When a user sets the pressure of a gas regulator, a turning stainless screw presses on this piece, which must pass up to 1.2 kN to a coil spring without twisting it. The top of the spring is the datum: it is 27 mm outside and 17 mm inside, and stands in a 28 mm bore along which the piece travels 9 mm. The screw ends in a ball tip of 2.95 mm radius whose lowest point is at 1.9 mm, below a collar whose underside is at 4.85 mm; the room is dry, vented air outside the gas path, the tip is greased, and the yearly quantity is 1,500.

The screw turns under load and the spring must not, so the contact between them has to slide at a small radius. I give it a spherical cup of 3 mm radius for the 2.95 mm tip, and make the button of brass C360, because stainless on stainless would gall. The part is turned.

The disc is 27.5 mm across, so it covers the spring and is guided by the 28 mm bore with 0.25 mm all round. Its 4 mm thickness stays 0.85 mm below the screw's collar, and only the tip carries load.

A 16.5 mm spigot, 3 mm long, centres the spring and leaves 4.9 mm of brass under the cup. Beside the spigot the disc is 4 mm thick. There the spring's 1.2 kN, 2.75 mm further out, bends it with about 24 MPa.

The model, in CadQuery:

```python
"""Spring button."""

import cadquery as cq

EDGE = 0.5
PLAY = 0.05
LAND_Z = 34
DIAPHRAGM_T = 0.15
STOP_PLATE_H = 5
SPIGOT_D = 16.5
SPIGOT_H = 3
CEILING_Z = 89
BUTTON_D = 27.5
BUTTON_T = 4
SCREW_COLLAR_T = 2
CUP_R = 3
BACK_OFF = 1  # the screw backs off so much further, which frees the range spring and lets the poppet shut
RANGE_SPRING = dict(wire=5, outer=27, active_coils=4, free_length=42.1, fitted_length=42)
CLAMP_Z = LAND_Z + DIAPHRAGM_T
RANGE_SPRING_Z = CLAMP_Z + STOP_PLATE_H
BUTTON_Z = RANGE_SPRING_Z + RANGE_SPRING["fitted_length"]
SCREW_Z, SCREW_TIP_R = CEILING_Z - BACK_OFF, CUP_R - PLAY
CUP_Z = SCREW_Z - SCREW_COLLAR_T - SCREW_TIP_R - BUTTON_Z


spigot = (
    cq.Workplane("XY")
    .circle(SPIGOT_D / 2)
    .extrude(-SPIGOT_H)
    .faces("<Z")
    .edges()
    .chamfer(EDGE)
)

button = (
    cq.Workplane("XY")
    .circle(BUTTON_D / 2)
    .extrude(BUTTON_T)
    .faces("<Z")
    .edges()
    .chamfer(0.3)
    .faces(">Z")
    .edges()
    .chamfer(EDGE)
    .union(spigot)
    .cut(cq.Workplane("XY", origin=(0, 0, CUP_Z + CUP_R)).sphere(CUP_R))
)

result = button
```
